- Guides the cords round an outer finger joint of a robot hand, carries the joint's return spring, and turns an angle magnet with the outer link.
- Datum: the hinge axis and the joint's mid-plane.
- Runs loose on a 2 mm pin, between two ears 6.4 mm apart.
- Two cords, 0.7 and 0.5 mm thick, lie side by side at 0.27 and −0.37 mm from the mid-plane, about 4 mm from the axis. Peak pull 146 N in each; the joint bends 90°. They come out of the middle of each link, through a bush of 2 mm bore that flares with a 3 mm radius from a throat 8 mm from the axis. Both pass on the gripping side, but at a finger's end joint the thinner one passes on the back.
- Spiral spring on one side: 1.8 mm wide, 3.8 mm inside, inner end bent inward. Its outer end bears on the inner link. It gives 10 N mm with the joint straight and 19 with it square, at a finger's end joint only 4 and 10, and must be wound before the joint is pinned.
- Ring magnet on the other side: 7.2 × 4.5 × 1.5 mm.
- The outer link has a flat wall 5 mm from the axis, on the joint's back.
- 360 a year.

One small piece has to be sheave, spring arbor and magnet seat, so I stack the three along the pin and turn them from 7075 bar. The groove is 1.3 mm wide and 0.7 mm deep, which just takes both cords; it is polished and chromed because they slide in it. The arbor is 3.8 mm in diameter, with a 0.4 mm slot sawn across it for the spring's end. The magnet is glued on a 4.46 mm seat.

Nothing is keyed to the pin. A 0.8 mm thick lug reaches to the outer link's wall, and the spring holds it there with 19 / 3.6 = 5 N at most, and with only 4 / 3.6 = 1 N in a finger's straight end joint. That clocks the magnet to the link. A 0.8 mm hole in the lug's tip lets the spring be wound on the bench and wired until the pin is in. The bore is 2.03 mm. The cords come out of the links' middle, so each wraps the pulley by about 58° with the joint straight, and a cord on the back by 58 + 90 = 148° with it square. That one loads the bore with 2 × 146 × sin 74° = 281 N, or 23 MPa over its 6.2 mm length, which is little for 7075. Two cords on the gripping side of a straight joint load it as much.

The part in CadQuery (millimetres):

```python
"""Joint pulley."""

from math import hypot, sqrt
import cadquery as cq

LEAD_IN = 0.3
SLIP = 0.03  # a pulley's bore is so much over its pin
STOP_GAP = 0.02  # left between the lug and the outer link's wall
BUSH_BORE = 2
ARBOR, SLOT = 1.9, 0.4
CORE, EAR, SHEAVE = 3.2, 4.6, 4.3
HOOD_GAP = 0.4
SHEAVE_WIDTH, GROOVE, PULLEY_LUG, WINDING_EYE = 1.9, (1.3, 0.7), (0.8, 1, 3.6), 0.8  # the lug: thickness, radius, reach along the outer link's wall
MAGNET_BORE = 4.5


def hull(plane, big, tip, small):
    """The taut outline round a circle at the origin and a smaller one at tip."""
    x, y = tip
    length = hypot(x, y)
    ux, uy = x / length, y / length
    lean = (big - small) / length
    side = sqrt(1 - lean**2)
    ax, ay = ux * lean + uy * side, uy * lean - ux * side
    bx, by = ux * lean - uy * side, uy * lean + ux * side
    return (
        plane.moveTo(big * ax, big * ay)
        .lineTo(x + small * ax, y + small * ay)
        .threePointArc((x + small * ux, y + small * uy), (x + small * bx, y + small * by))
        .lineTo(big * bx, big * by)
        .threePointArc((-big * ux, -big * uy), (big * ax, big * ay))
        .close()
    )


lug_tip = (PULLEY_LUG[1] + STOP_GAP - EAR - HOOD_GAP, -PULLEY_LUG[2])

# The spring is wound on the bench by the eye in the lug, and its leg is wired to that eye until the joint's pin is in
bore, end, half, groove, floor = (BUSH_BORE + SLIP) / 2, CORE - 0.1, SHEAVE_WIDTH / 2, GROOVE[0] / 2, SHEAVE - GROOVE[1]
seat = MAGNET_BORE / 2 - 0.02

body = (
    cq.Workplane("XZ")
    .polyline([(0, -end), (ARBOR, -end), (ARBOR, -half), (SHEAVE, -half), (SHEAVE, -groove), (floor, -groove), (floor, groove), (seat, groove), (seat, end - 0.2), (seat - 0.2, end), (0, end)])
    .close()
    .revolve(360, (0, 0, 0), (0, 1, 0))
)

lug = (
    hull(cq.Workplane("XY", origin=(0, 0, groove)), SHEAVE, lug_tip, PULLEY_LUG[1])
    .moveTo(*lug_tip)
    .circle(WINDING_EYE / 2)
    .extrude(PULLEY_LUG[0])
)

# Sawn across the arbor along x, for a spiral's inner end
arbor_slot = (
    cq.Workplane("XY", origin=(0, 0, -end))
    .rect(10, SLOT)
    .extrude(end - half)
)

result = (
    body.union(lug)
    .cut(arbor_slot)
    .faces(">Z")
    .workplane(origin=(0, 0, end))
    .cskHole(2 * bore, 2 * (bore + LEAD_IN), 90)
)
```
